- Inboard half of a small gearmotor's housing; it holds motor, gears and output shaft.
- Datum: output axis on the seam; x towards the motor, depth inboard.
- Outside: depth 9.4, 23 high; M3 clamp bolts at (20.5, ±8.75).
- Shaft: 5.4 journal, collar face at depth 7.6, 5 N.
- First gear, turning on the output axis: 19.2 across from the seam to depth 1.4, hub 4.4 across to depth 5.1.
- Gear pin: 2 across, at x = 12, fixed here, foot at depth 8.2 and finely knurled over 2 mm, 0.03 proud; the mating half steadies its other end.
- Crown gear on that pin: hub ends at depth 5.9, disc back at 4.4, 18.5 across. The motor pinion presses on it 8.65 from the pin, towards the motor.
- Motor: 20.1 across, 15.1 over flats, front at x = 29.5, boss 6.1; it reacts 7 mN m.
- An elastic strap, 0.8 thick with an eye 5.4 wide, pulls the motor forward and hooks on near x = 35.
- A mating half closes the seam and must come off again.
- Greased inside; 40,000 a year.

All features face the seam or the outer side, so the case can be moulded in ABS with two plates and no slides, at 0.75 degrees of draft on its walls, which are 1.3 mm thick round the gears. The pegs, the journal bore and the pin's seat are short and stay straight. The hook's lip would normally need a slide; a small window under it lets the tool pass through instead.

The motor lies in a neck with 0.1 mm of room on each side, and the flats stop it turning. A boss takes the gear pin in a seat 2.25 deep and 0.02 tight, in which its knurl bites, with a closed floor that sets its depth.

The pinion pushes the crown gear down at one edge. A pad 1 x 5 mm stands under that place, 0.05 mm below the disc, as the boss is below the hub, so the gear cannot tip out of mesh. Two pegs locate the other half, and two pilot holes take tapping screws. Thick corners are cored from outside. A tab with a hole stands at the nose.

The model, in build123d:

```python
"""Gearbox case. The inboard half, with the nose tab, the pegs, the seat of the fixed pin and the pad under the crown gear's mesh.

z = 0 is the seam and z is the depth inboard; the heights of the fixed pin and the crown gear are counted the other way, so they are negative.
"""

from math import radians, tan
from build123d import *

DRAFT = 0.75  # degrees, on moulded walls
LEAD_IN = 0.3  # chamfer on bores and shaft ends
PRESS = 0.02  # a steel pin's interference in plastic; a fine knurl, where it has one, stands 0.03 proud and is drawn plain
PLAY = 0.2  # running clearance in a moulded bore
M3_HOLE = 3.2
BOX_NOSE, BOX_END, BOX_H, BOX_T, BOX_CORNER, BOX_WALL = 13, 29.5, 23, 18.8, 4.5, 1.3
BOX_INSIDE = BOX_T / 2 - BOX_WALL
NECK_END, NECK_D, NECK_FLATS = 41, 22.4, 17.3
HOOK_X, HOOK_POST, HOOK_LIP, HOOK_W, HOOK_T = 35, 1.3, 1.2, 5, 1
TAB_END, TAB_W, TAB_T, TAB_HOLE_X, TAB_HOLE_D = 17.6, 5, 2.6, 15.2, 2.8
MOUNT_X, MOUNT_PITCH, BOSS_D, BOSS_CORNER_R = 20.5, 17.5, 5.4, 3.6  # the TT gearmotor's M3 mounting holes
SCREW_X = 26
SCREW_Y = 8.4
SCREW_PILOT = 1.3
PEG_X, PEG_Y, PEG_D, PEG_H, PEG_BOSS_D = -9.9, 8.4, 1.5, 2, 3.8
PILOT_DEPTH, CORING_D = 6.5, 1.6
CASE_PANEL = (7.5, 12.5)
PANEL_DEPTH = 0.2
PIP_D = 1.2
SHAFT_D = 5.4
JOURNAL_BOSS_D = 8.2
JOURNAL_BOSS_H = 0.3
PIN_D = 2
FIXED_PIN_FOOT = -8.2
PIN_BOSS_D = 4.6
MODULE = 0.6
PINION_TEETH, WHEEL_TEETH = 10, 30  # crown gear to first gear, and second gear to output gear
CENTRES = MODULE * (PINION_TEETH + WHEEL_TEETH) / 2
CROWN_TIPS = [(8.15, -1.85), (8.65, -1.85), (9.15, -1.9)]  # radius and height of a crown tooth's tip
CROWN_FOOT = -5.9
CROWN_BACK = -4.4
CROWN_LIFT, CROWN_PAD = 0.05, (1, 5)  # the crown gear sinks so far onto its boss, and onto a pad under the mesh that keeps it from tipping
MOTOR_D = 20.1
MOTOR_FLATS = 15.1
MOTOR_BOSS_D = 6.1
STRAP_T = 0.8
HOOK_UNDERSIDE = NECK_FLATS / 2 + STRAP_T + 0.3


def both(x, y):
    """A place and its twin across the centre line."""
    return [(x, y), (x, -y)]


def turned(points):
    """A body of revolution about z through (radius, z) points."""
    with BuildPart() as body:
        with BuildSketch(Plane.XZ):
            Polygon(*points, align=None)
        revolve(axis=Axis.Z)
    return body.part


def bore(d, bottom, top):
    """The room of a bore with a lead-in at both ends."""
    r = d / 2
    return turned([(0, bottom), (r + LEAD_IN, bottom), (r, bottom + LEAD_IN), (r, top - LEAD_IN), (r + LEAD_IN, top), (0, top)])


def drafted_post(d, foot, tip):
    """A round boss or core pin, d across at its tip and wider at its foot."""
    return turned([(0, foot), (d / 2 + abs(tip - foot) * tan(radians(DRAFT)), foot), (d / 2, tip), (0, tip)])


def two_flats(d, flats):
    with BuildSketch() as section:
        Circle(d / 2)
        Rectangle(d, flats, mode=Mode.INTERSECT)
    return section.sketch


def drafted_block(start, end):
    """Gives the draft to the two ends of something that lies along x."""
    with BuildPart() as block:
        with BuildSketch():
            Rectangle(end - start, 2 * BOX_H, align=(Align.MIN, Align.CENTER))
        extrude(amount=BOX_T, taper=DRAFT)
    return block.part.moved(Pos(start, 0, 0))


def half_barrel(d, flats, start, end):
    """The upper half of a flat-sided barrel along x."""
    with BuildPart() as barrel:
        extrude(Plane.YZ.offset(start - 1) * two_flats(d, flats), end - start + 2)
        add(drafted_block(start, end), mode=Mode.INTERSECT)
    return barrel.part


def gear_room():
    """The hollow of a housing half, clear of its corner bosses."""
    half_w, rear = BOX_H / 2 - BOX_WALL, BOX_END - BOX_WALL
    boss_x, boss_y = MOUNT_X - BOSS_D / 2, SCREW_Y - BOSS_D / 2
    peg_x, peg_y = PEG_X + PEG_BOSS_D / 2, PEG_Y - PEG_BOSS_D / 2
    side = [(BOX_WALL - BOX_NOSE, peg_y), (peg_x, peg_y), (peg_x, half_w), (boss_x, half_w), (boss_x, boss_y), (rear, boss_y)]
    radii = [0.6, PEG_BOSS_D / 2, 0.6, 0.6, BOSS_CORNER_R, 0.6]
    with BuildPart() as room:
        with BuildSketch():
            with BuildLine():
                FilletPolyline(*[(x, -y) for x, y in side], *side[::-1], radius=radii + radii[::-1], close=True)
            make_face()
        extrude(amount=BOX_INSIDE)
        draft(room.faces().filter_by(Plane.XY, reverse=True), Plane.XY, DRAFT)
        fillet(room.edges().group_by(Axis.Z)[-1], 0.35)
    return room.part


def hook_window():
    """The opening through which the mould forms the underside of the hook's lip."""
    with BuildPart() as window:
        with BuildSketch(), Locations((HOOK_X - HOOK_LIP / 2, 0)):
            Rectangle(HOOK_LIP + 0.25, HOOK_W + 0.5)
        extrude(amount=HOOK_UNDERSIDE, taper=DRAFT)
    return window.part


def housing_half():
    """What case and lid share; it opens towards -z."""
    hook_top = HOOK_UNDERSIDE + HOOK_T
    with BuildPart() as half:
        with BuildSketch() as outline:
            with Locations(((BOX_END - BOX_NOSE) / 2, 0)):
                Rectangle(BOX_END + BOX_NOSE, BOX_H)
            fillet(outline.vertices().group_by(Axis.X)[0], BOX_CORNER)
        extrude(amount=BOX_T / 2, taper=DRAFT)
        fillet(half.edges().group_by(Axis.Z)[-1], 0.6)
        add(half_barrel(NECK_D, NECK_FLATS, BOX_END - 1, NECK_END))
        with BuildSketch(Plane.XY.offset(NECK_FLATS / 2)), Locations((HOOK_X + (HOOK_POST - HOOK_LIP) / 2, 0)):
            Rectangle(HOOK_POST + HOOK_LIP, HOOK_W)
        extrude(amount=hook_top - NECK_FLATS / 2, taper=DRAFT)
        fillet(half.edges().group_by(Axis.Z)[-1].sort_by(Axis.X)[-1], HOOK_T)  # the strap rides up this
        add(hook_window(), mode=Mode.SUBTRACT)
        add(gear_room(), mode=Mode.SUBTRACT)
        add(half_barrel(MOTOR_D + PLAY, MOTOR_FLATS + PLAY, BOX_END - 0.1, NECK_END + 1), mode=Mode.SUBTRACT)
        with Locations(Plane.YZ.offset(BOX_END)):  # centres the motor by its boss
            Cylinder(MOTOR_BOSS_D / 2 + 0.05, 4 * BOX_WALL, mode=Mode.SUBTRACT)
        add(drafted_post(JOURNAL_BOSS_D, BOX_INSIDE, BOX_INSIDE - JOURNAL_BOSS_H))
        add(bore(SHAFT_D + PLAY, BOX_INSIDE - JOURNAL_BOSS_H, BOX_T / 2), mode=Mode.SUBTRACT)
        with Locations(*both(MOUNT_X, MOUNT_PITCH / 2)):
            add(drafted_post(M3_HOLE - 0.1, 0, BOX_T / 2), mode=Mode.SUBTRACT)
    return half.part


boss_tip = CROWN_LIFT - CROWN_FOOT
with BuildPart() as case:
    add(housing_half())
    with BuildSketch():
        with Locations((-(TAB_END + BOX_NOSE - 0.5) / 2, 0)):
            RectangleRounded(TAB_END - BOX_NOSE + 0.5, TAB_W, 0.4)
    extrude(amount=TAB_T, taper=DRAFT)
    with Locations((-TAB_HOLE_X, 0)):
        add(drafted_post(TAB_HOLE_D, 0, TAB_T), mode=Mode.SUBTRACT)
    with Locations(*both(PEG_X, PEG_Y)):
        add(turned([(0, 0), (PEG_D / 2, 0), (PEG_D / 2, LEAD_IN - PEG_H), (PEG_D / 2 - LEAD_IN, -PEG_H), (0, -PEG_H)]))
    with Locations((CENTRES, 0)):
        add(drafted_post(PIN_BOSS_D, BOX_INSIDE, boss_tip))
        seat = (PIN_D - PRESS) / 2
        add(turned([(0, boss_tip), (seat + LEAD_IN, boss_tip), (seat, boss_tip + LEAD_IN), (seat, -FIXED_PIN_FOOT), (0, -FIXED_PIN_FOOT)]), mode=Mode.SUBTRACT)
    with BuildSketch(Plane.XY.offset(BOX_INSIDE)), Locations((CENTRES + CROWN_TIPS[1][0], 0)):
        RectangleRounded(*CROWN_PAD, 0.4)
    extrude(amount=CROWN_LIFT - CROWN_BACK - BOX_INSIDE, taper=DRAFT)
    with BuildSketch(Plane.XY.offset(BOX_T / 2)), Locations((MOUNT_X, 0)):
        RectangleRounded(*CASE_PANEL, 1)
        Circle(PIP_D / 2, mode=Mode.SUBTRACT)
    extrude(amount=-PANEL_DEPTH, mode=Mode.SUBTRACT)
    with Locations(*both(SCREW_X, SCREW_Y)):
        r = SCREW_PILOT / 2
        add(turned([(0, 0), (r + LEAD_IN, 0), (r, LEAD_IN), (r - 0.06, PILOT_DEPTH), (0, PILOT_DEPTH)]), mode=Mode.SUBTRACT)
        add(drafted_post(CORING_D, BOX_T / 2, PILOT_DEPTH), mode=Mode.SUBTRACT)
    with Locations(*both(PEG_X, PEG_Y)):
        add(drafted_post(CORING_D, BOX_T / 2, BOX_WALL), mode=Mode.SUBTRACT)

result = case.part
```
